- Rear half of the outer wall round a delivery robot's base. Heights are from the floor, distances from the robot's upright axis.
- Meets the front half at the cross centre line: radius 250 up to height 240, tapering to 235 at 340. Lower edge at 30. The front half's own fingers reach 8 behind this wall, at 68.6, 168.6 and 268.6.
- Two steel plates carry it, one with its underside at 116, one with its top at 248. Each has M4 threads 138 behind and 178 to each side.
- Leaves open: a service panel 292 wide, 105 to 280; a switch recess 291 to 333, 116 wide below and 90 above; a sensor slot 301 to 323, ending 55 behind the axis.
- Two contacts, 30 × 8, at 64 and 86. Their carrier's face lies 234 behind, with 4.2 mm tapping screws at 75, 28 to each side.
- Backs a 16 mm high touch strip at 38 to 54, pressed with 10 N. Its lead comes in at 48, 158 to the left.
- Kicks, luggage, mopping. 2,000 a year.

PC-ABS takes knocks better than plain ABS, and moulding forms wall, openings and fixings in one shot. The wall is 3 mm.

The skirt slides on from behind, and the mould opens the same way. Four ribbed tabs therefore run forward, two under the lower plate and two on the upper. Their screw slots are open at the front, so the tabs push in round their screws and the mould needs no side cores.

Three fingers on each edge reach 8 mm past the centre line, behind the front half, and keep the seam flush. Panel and contacts get 0.6 mm all round. The slot's outer edges are blended to 2 mm.

A groove 0.6 mm deep and 16.6 high locates the touch strip, with a hole for its lead. Two 8.4 mm bosses take the contact carrier. Hard kicks are still to be tested.

CAD program (build123d, mm):

```python
"""Rear skirt."""

import math
from functools import cache
from build123d import *

WALL = 3  # all large shells
SEAM = 0.6
DRAFT_ANGLE = 0.6
DRAFT = math.tan(math.radians(DRAFT_ANGLE))
FAR = 300  # past the outside of every shell
SIDES = (-1, 1)
CLEAR = {3: 3.4, 4: 4.5, 5: 5.5, 6: 6.6}  # ISO 273 medium
BOSS_D = 8.4
PILOT_D = 3.3
TAB_W, TAB_SEAT = 20, 2.4  # slotted tabs that tie shells to plates
RIB_T, RIB_H = 1.4, 7  # ribs and gussets behind the shells, at their tips
UP, DOWN, FRONT, REAR, LEFT, RIGHT = (Vector(v) for v in ((0, 0, 1), (0, 0, -1), (-1, 0, 0), (1, 0, 0), (0, -1, 0), (0, 1, 0)))
BASE_R, SHOULDER_R = 250, 235
SKIRT_Z = 30
TAPER_Z = 240
SHOULDER_Z = 340
RUB_Z = 38
RUB_H = 16
RUB_SUNK = 0.6
TOUCH_LEAD_Z = 48
SLOT_FLOOR, SLOT_CEILING, SLOT_END, SLOT_R, SLOT_BLEND = 301, 323, 55, 10, 2
LEDGE_PLAY = 0.2
FINGER_ZS, FINGER_L = (70, 170, 270), 8  # lock the skirt's halves together
SERVICE_W, SERVICE_Z, SERVICE_TOP = 292, 105, 280
CONTACT_W = 30
CONTACT_H = 8
CONTACT_ZS = (64, 86)
CARRIER_X = 234
CARRIER_Y = 28
CARRIER_Z = 75
FLAP_CORNERS = [(58, 291), (45, 333)]
FLOOR_LEAD_D = 2.5
FLOOR_LEAD_R = 242
FLOOR_LEAD_BEARING = -41
BASE_PLATE_Z = 116
DECK_Z, DECK_T = 244, 4  # the upper plate
DECK_TOP = DECK_Z + DECK_T
SKIRT_TAB = (138, 178)


def symmetric(half):
    """A closed outline from the corners of its right half, listed upward."""
    return [*half, *[(-u, v) for u, v in reversed(half)]]


def slab(x0=-FAR, x1=FAR, y0=-FAR, y1=FAR, z0=0, z1=1000):
    return Solid.make_box(x1 - x0, y1 - y0, z1 - z0, Plane((x0, y0, z0)))


def rounded(corners, radius, grow=0):
    with BuildSketch() as shape:
        Polygon(*corners, align=None)
        if radius:
            fillet(shape.vertices(), radius)
        if grow:
            offset(amount=grow)
    return shape.face()


def prism_x(half, radius, x0, x1, grow=0):
    """A symmetric outline in y and z, drawn out along x."""
    return Solid.extrude(Plane.YZ.offset(x0) * rounded(symmetric(half), radius, grow), (x1 - x0, 0, 0))


def cone(at, way, d, length, slope):
    return Solid.make_cone(d / 2, d / 2 + slope * length, length, Plane(at, z_dir=way))


def boss(at, way, length, d=BOSS_D, bore=PILOT_D):
    """A cored boss that widens from its seat toward the wall."""
    return cone(at, way, d, length, DRAFT).cut(cone(at, way, bore, min(length, 10 * bore), -DRAFT))


def rib(at, way, across, width, length, t=RIB_T):
    """A flat rib that thickens from its tip toward the wall."""
    return Solid.extrude_taper(Plane(at, across, way) * Face.make_rect(width, t), Vector(way) * length, -DRAFT_ANGLE)


def tab(x, y, z, up=1, width=TAB_W):
    """A tab that lies on a plate at height z and runs outward along x; its slot for an M4 screw opens inward."""
    out, nose, reach = math.copysign(1, x), 8, 80
    with BuildPart() as lug:
        with BuildSketch(Plane((x - out * nose, y, z + up * TAB_SEAT / 2), (0, 1, 0), (out, 0, 0))):
            Rectangle(width, TAB_SEAT - 2 * DRAFT * (nose + 4))
        extrude(amount=reach, taper=-DRAFT_ANGLE)
        with BuildSketch(Plane.XY.offset(z)):
            with Locations((x, y)):
                Circle(CLEAR[4] / 2)
                with Locations((-out * nose, 0)):
                    Trapezoid(CLEAR[4] + 0.6, 2 * nose, 90 - math.degrees(math.atan(0.35 / 2 / nose)), rotation=-90 * out)
        extrude(amount=2 * TAB_SEAT, both=True, mode=Mode.SUBTRACT)
    return lug.part


def base_radius(z):
    return BASE_R - (BASE_R - SHOULDER_R) * max(z - TAPER_Z, 0) / (SHOULDER_Z - TAPER_Z)


@cache
def base_body(inset=0):
    top = SHOULDER_Z + 50
    with BuildPart() as drum:
        with BuildSketch(Plane.YZ):
            Polygon((0, -20), *[(base_radius(z) - inset, z) for z in (-20, TAPER_Z, top)], (0, top), align=None)
        revolve(axis=Axis.Z)
    return drum.part


def within(body, features):
    """Those parts of bosses and tabs that lie inside a body."""
    return (body & Compound(features)).solids()


def service_outline(grow=0):
    return prism_x([(SERVICE_W / 2, SERVICE_Z), (SERVICE_W / 2, SERVICE_TOP)], 14, 100, FAR, grow)


def slot_ends():
    corners = [(-50, SLOT_FLOOR), (SLOT_END, SLOT_FLOOR), (SLOT_END, SLOT_CEILING), (-50, SLOT_CEILING)]
    return Solid.extrude(Plane.XZ.offset(FAR) * rounded(corners, SLOT_R), (0, 2 * FAR, 0))


def skirt_lead(out, aside=0):
    """Where the front (-1) or the rear (1) skirt's leads rise; aside: 1 the touch strip's, -1 that of a light, beside it."""
    at = Vector(FLOOR_LEAD_R, aside * FLOOR_LEAD_D / 2).rotate(Axis.Z, FLOOR_LEAD_BEARING)
    return Vector(out * at.X, at.Y)


def skirt_half(out, top):
    """Half of the base's wall, grooved for the touch strip. Its ribbed tabs slide onto base plate and deck, and its fingers behind the other half."""
    x, y = SKIRT_TAB
    tabs = [(side * y, z, up) for side in SIDES for z, up in ((BASE_PLATE_Z, -1), (DECK_TOP, 1))]
    cheeks = [(out * (x - 6), y + edge * (TAB_W / 2 - RIB_T), z + up * (TAB_SEAT / 2 + RIB_H / 2)) for y, z, up in tabs for edge in SIDES]
    fingers = [rib((-out * FINGER_L, side * (base_radius(z) - WALL / 2 - RIB_H / 2), z + out * RIB_T), REAR * out, RIGHT, RIB_H, 80) for side in SIDES for z in FINGER_ZS]
    with BuildPart() as half:
        add(base_body())
        add(base_body(WALL), mode=Mode.SUBTRACT)
        with BuildSketch(Plane.YZ):
            with Locations((BASE_R, RUB_Z + RUB_H / 2)):
                Rectangle(2 * RUB_SUNK, RUB_H + SEAM)
        revolve(axis=Axis.Z, mode=Mode.SUBTRACT)
        add(cone(skirt_lead(out, 1) + UP * TOUCH_LEAD_Z, REAR * out, 6, 25, DRAFT), mode=Mode.SUBTRACT)
        add(within(base_body(WALL - 0.5), fingers))
        add(slab(*sorted((out * SEAM / 2, out * FAR)), z0=SKIRT_Z, z1=top), mode=Mode.INTERSECT)
        add(within(base_body(WALL + LEDGE_PLAY), fingers))
        add(within(base_body(WALL / 3), [tab(out * x, *at) for at in tabs]))
        add(within(base_body(WALL / 2), [rib(at, REAR * out, UP, RIB_H, 60) for at in cheeks]))
    return half.part


with BuildPart() as skirt:
    add(skirt_half(1, SHOULDER_Z))
    add([slot_ends(), service_outline(SEAM), prism_x(FLAP_CORNERS, 4, 100, FAR)], mode=Mode.SUBTRACT)
    round_slot = skirt.edges().filter_by_position(Axis.X, SEAM, SLOT_END + 1).filter_by_position(Axis.Z, SLOT_FLOOR - 1, SLOT_CEILING + 1)
    fillet([edge for edge in round_slot if not base_body(WALL / 3).is_inside(edge @ 0.5)], SLOT_BLEND)
    with BuildSketch(Plane.YZ.offset(CARRIER_X)):
        with Locations(*[(0, z) for z in CONTACT_ZS]):
            RectangleRounded(CONTACT_W + 1.2, CONTACT_H + 1.2, 1)
    extrude(amount=20, mode=Mode.SUBTRACT)
    add(within(base_body(WALL / 3), [boss((CARRIER_X, side * CARRIER_Y, CARRIER_Z), (1, 0, 0), 20) for side in SIDES]))

result = skirt.part
```
